This is the middle section of a micro servo's case, and everything inside hangs on it. Datum: centre of its upper seam, z up; the lower seam is at z = -10.5. It passes a 23.5 x 12.5 mm cut-out. The top cover over it is 21.4 x 10.4 inside. The bottom cover enters at the lower seam with a spigot 22.06 x 11.06 and 0.5 high.

From below come a motor (8 along x, 10 across, 12 long, front boss 4 x 1) at x = -5.95 and a potentiometer (9.6 diameter, 2 mm shaft collar, 1 mm wide key 3.3 outboard) at x = 5.6. Both seat at z = -1.8. A 1 mm gear pin stands at x = -0.4 from z = -2.3. A 9.32 mm wheel turns on it from z = -0.5 to 0.5. Another gear rests at z = 0.8 over the potentiometer and brings 50 N down; the shaft pushes 17 N sideways. A 0.8 mm board lies with its underside at z = -10. Four 1 mm screws pass at (±10.1, ±4.6). A 2.7 x 0.9 lead leaves at the lower seam, +x end.

One nylon moulding holds the motor, the pin and the potentiometer, so their spacing at the deck doesn't depend on a joint. A 1 mm deck splits it: pockets open downward, gears sit above. The deck lies 0.8 below the seam to make room for the first wheel.

The motor pocket has 0.05 a side for glue at the deck, and more at its mouth. The potentiometer pushes between three crush ribs, and its key fits a slot without side play. The pin is pressed 1.78 deep into a 0.97 hole.

A 4 mm boss carries the 50 N: about 5.9 mm² of face, so 8.5 MPa. It is cut back toward the pin, or the first wheel would hit it. The shaft's bore is reamed to 2.03.

Walls have 0.5 degrees of draft, so the case is 23.18 x 12.18 at the lower seam and still passes the cut-out. The screw holes are narrowest half way, where core pins from both mould halves meet. Lips 0.5 high locate the top cover.

The part in CadQuery (millimetres):

```python
"""Middle case; z = 0 is the servo's base, 16.5 below the upper seam."""

from math import cos, radians, sin, tan
import cadquery as cq

CASE_L, CASE_W, CASE_R = 23, 12, 0.8  # at the upper seam
LOW_SEAM = 6
TOP_SEAM = 16.5
DRAFT = 0.5
WALL = 1
GEAR_WALL = 0.8
LIP_L, LIP_W, LIP_H, SKIRT, SEAM_PLAY, LEAD_IN = 5.4, 0.7, 0.5, 0.5, 0.06, 0.15
SCREW_X, SCREW_Y, POST_D, SCREW_HOLE = 10.1, 4.6, 2.3, 1.15
INNER_R = 0.25
SEAT_X, SEAT_Y = 7.9, 2.4  # where the corner blocks that seat the potentiometer begin
PIN_BOSS_D, PARTITION = 2.6, 1.1
THRUST_D, THRUST_CUT = 4, 0.6  # boss that carries the potentiometer's shaft and a push on the output, cut back to pass the first wheel
WELL_H, WELL_R, WELL_D = 0.8, 2.5, 10  # the gear deck lies sunk below the seam: depth, corner radius, room for the first wheel
DECK_TOP = TOP_SEAM - WELL_H
DECK = DECK_TOP - WALL  # underside of the gear deck
SPREAD = (TOP_SEAM - LOW_SEAM) * tan(radians(DRAFT))  # the case is this much a side larger at the lower seam
MOTOR_CENTRES, GEAR_CENTRES = 5.55, 6  # from the pin to the motor and to the output
STAGES = [(0.3, 7, 32, 1, 0.4, 2.85, 9.32, 0.095),
          (2 * GEAR_CENTRES / 52, 10, 42, 1.3, 0.4, 2.93, 9.96, 0.05),
          (2 * GEAR_CENTRES / 38, 9, 29, 2.1, 0.35, 3.65, 9.56, 0.05),
          (0.4, 7, 23, 4.5, 0.2, 3.72, 9.76, 0.06)]
RUN_PLAY = 0.03  # on the diameter; the bores of gears, deck and cover are cored small and reamed
WHEEL_GAP = 0.3
THRUST_GAP = 0.02
CRUSH, CRUSH_R = 0.1, 0.25  # ribs that grip a pressed part give this much a side
OUT_X = 5.6
PIN_X = OUT_X - GEAR_CENTRES
MOTOR_X = PIN_X - MOTOR_CENTRES
WHEEL_Z = [DECK_TOP + WHEEL_GAP + sum(stage[3] + WHEEL_GAP for stage in STAGES[:k]) for k in range(4)]
PIN_D = 1
PIN_Z = 14.2
PIN_FIT = 0.03
MOTOR_D = 10
MOTOR_FLATS = 8
MOTOR_BOSS_D = 4
GLUE_GAP = 0.05
POT_D = 9.6
POT_COLLAR_D = 2
SEAT_H = 3
SEAT_PLAY = 0.1
KEY_X = 3.3
KEY_L = 1.4
KEY_W = 1
BOARD_T = 0.8
BOARD_PLAY = 0.15
CORE_D = 0.9
BOARD_Z = LOW_SEAM + LIP_H  # the side with the controller, which faces down
WAIST = (BOARD_Z + TOP_SEAM) / 2
CORNERS = [(x, y) for x in (-SCREW_X, SCREW_X) for y in (-SCREW_Y, SCREW_Y)]


def level(z):
    return cq.Workplane("XY", origin=(0, 0, z))


def polar(radius, angle):
    return radius * cos(angle), radius * sin(angle)


def rounded_rect(length, width, radius):
    return cq.Sketch().rect(length, width).vertices().fillet(radius).reset()


def case_outline(grow=0):
    """The case's outline at the upper seam, larger by so much a side."""
    return rounded_rect(CASE_L + 2 * grow, CASE_W + 2 * grow, max(CASE_R + grow, 0.3))


def bay_outline(start):
    """The inside of the case at the lower seam, from x = start on."""
    return (
        case_outline(SPREAD - WALL)
        .push([(start + CASE_L / 2, 0)])
        .rect(CASE_L, 2 * CASE_W, mode="i")
        .reset()
    )


def motor_outline(grow=0):
    return (
        cq.Sketch()
        .circle(MOTOR_D / 2 + grow)
        .rect(MOTOR_FLATS + 2 * grow, 2 * MOTOR_D, mode="i")
    )


def bore(d, length, size=LEAD_IN):
    """A hole with a chamfered mouth at z = 0; the hole runs toward +z."""
    return (
        cq.Workplane("XZ")
        .polyline([(0, 0), (d / 2 + size, 0), (d / 2, size), (d / 2, length), (0, length)])
        .close()
        .revolve(360, (0, 0, 0), (0, 1, 0))
    )


def crush_ribs(d, length, angles):
    """Ribs with tapered ends that grip a part of diameter d, which comes in at z = 0."""
    return (
        cq.Workplane("XY")
        .pushPoints([polar(d / 2 - CRUSH + CRUSH_R, radians(angle)) for angle in angles])
        .circle(CRUSH_R)
        .extrude(length)
        .edges("<Z")
        .chamfer(LEAD_IN)
    )


depth, ledge = DECK - LOW_SEAM, BOARD_Z + BOARD_T + BOARD_PLAY
pin_boss, thrust = WHEEL_Z[0] - THRUST_GAP, WHEEL_Z[1] - THRUST_GAP
opening = depth * tan(radians(DRAFT))  # pockets are this much a side wider at the mouth than at the deck

bay = (
    level(LOW_SEAM)
    .placeSketch(bay_outline(MOTOR_X + MOTOR_FLATS / 2 + PARTITION - opening))
    .extrude(depth, taper=DRAFT)
)
block_end = 4 - 2 * (DECK - ledge) * tan(radians(DRAFT))
for side in (1, -1):
    block = (
        cq.Workplane("XY", origin=(SEAT_X + 2, side * (SEAT_Y + 2), ledge))
        .rect(block_end, block_end)
        .workplane(offset=DECK - ledge)
        .rect(4, 4)
        .loft(ruled=True)
    )
    bay = bay.cut(block)
# holds the pin and backs a rib of the potentiometer's seat
bay = bay.cut(level(DECK - SEAT_H).center(PIN_X, 0).circle(PIN_BOSS_D / 2).extrude(SEAT_H))
# the potentiometer's seat
bay = bay.union(
    level(LOW_SEAM)
    .center(OUT_X, 0)
    .circle((POT_D + SEAT_PLAY) / 2 + opening)
    .extrude(depth, taper=DRAFT)
)
# room for the board
bay = bay.union(
    level(LOW_SEAM)
    .placeSketch(bay_outline(MOTOR_X + MOTOR_FLATS / 2 - 1))
    .extrude(ledge - LOW_SEAM, taper=DRAFT)
)
bay = bay.cut(level(LOW_SEAM).pushPoints(CORNERS).circle(POST_D / 2).extrude(ledge - LOW_SEAM))

motor_pocket = (
    level(LOW_SEAM)
    .center(MOTOR_X, 0)
    .placeSketch(
        motor_outline(GLUE_GAP + opening),
        motor_outline(GLUE_GAP).moved(cq.Location(cq.Vector(0, 0, depth))),
    )
    .loft(ruled=True)
    .edges(">Z")
    .fillet(INNER_R)
)

x, y = CASE_L / 2 - GEAR_WALL - SEAM_PLAY - LIP_W / 2, CASE_W / 2 - GEAR_WALL - SEAM_PLAY - LIP_W / 2
lips = (
    level(TOP_SEAM)
    .rarray(2 * SCREW_X - POST_D - LIP_L - LIP_W, 2 * y, 2, 2)
    .rect(LIP_L, LIP_W)
    .pushPoints([(-x, 0), (x, 0)])
    .rect(LIP_W, 2 * SCREW_Y - POST_D - LIP_W)
    .extrude(LIP_H)
    .edges(">Z")
    .chamfer(LEAD_IN)
)

case = (
    level(LOW_SEAM)
    .placeSketch(case_outline(SPREAD))
    .extrude(TOP_SEAM - LOW_SEAM, taper=DRAFT)
    .union(lips)
)
# well for the first stage
case = case.cut(
    level(DECK_TOP)
    .placeSketch(rounded_rect(2 * x - LIP_W, 2 * y - LIP_W, WELL_R))
    .extrude(WELL_H)
)
case = case.cut(level(DECK_TOP).center(PIN_X, 0).circle(WELL_D / 2).extrude(WELL_H))
case = case.union(
    level(DECK_TOP).center(PIN_X, 0).circle(PIN_BOSS_D / 2).extrude(pin_boss - DECK_TOP)
)
thrust_outline = (
    cq.Sketch()
    .circle(THRUST_D / 2)
    .push([(-THRUST_CUT - THRUST_D / 2, 0)])
    .rect(THRUST_D, 2 * THRUST_D, mode="s")
    .reset()
)
case = case.union(
    level(DECK_TOP).center(OUT_X, 0).placeSketch(thrust_outline).extrude(thrust - DECK_TOP)
)
case = case.cut(bay)
case = case.union(crush_ribs(POT_D, SEAT_H, (45, -45, 180)).translate((OUT_X, 0, DECK - SEAT_H)))
case = case.cut(motor_pocket)
# rebate for the bottom cover, notch for the lead
case = case.cut(level(LOW_SEAM).placeSketch(case_outline(SPREAD - SKIRT)).extrude(LIP_H))
case = case.cut(level(LOW_SEAM).center(CASE_L / 2, 0).rect(2 * WALL, 3 * CORE_D).extrude(LIP_H))
for hole_x, d in ((MOTOR_X, MOTOR_BOSS_D + GLUE_GAP), (OUT_X, POT_COLLAR_D + RUN_PLAY)):
    case = case.cut(bore(d, thrust - DECK).translate((hole_x, 0, DECK)))
case = case.cut(
    level(DECK)
    .center(OUT_X + KEY_X, 0)
    .placeSketch(rounded_rect(KEY_L + 2 * SEAT_PLAY, KEY_W, LEAD_IN))
    .extrude(WALL)
)
case = case.cut(
    bore(PIN_D - PIN_FIT, pin_boss - PIN_Z)
    .rotate((0, 0, 0), (1, 0, 0), 180)
    .translate((PIN_X, 0, pin_boss))
)
# screw holes, narrowest half way up
mouth_r = SCREW_HOLE / 2 + (TOP_SEAM - WAIST) * tan(radians(DRAFT))
screw_hole = (
    cq.Workplane("XZ")
    .polyline([(0, BOARD_Z), (mouth_r, BOARD_Z), (SCREW_HOLE / 2, WAIST), (mouth_r, TOP_SEAM), (0, TOP_SEAM)])
    .close()
    .revolve(360, (0, 0, 0), (0, 1, 0))
)
for corner_x, corner_y in CORNERS:
    case = case.cut(screw_hole.translate((corner_x, corner_y, 0)))

result = case
```
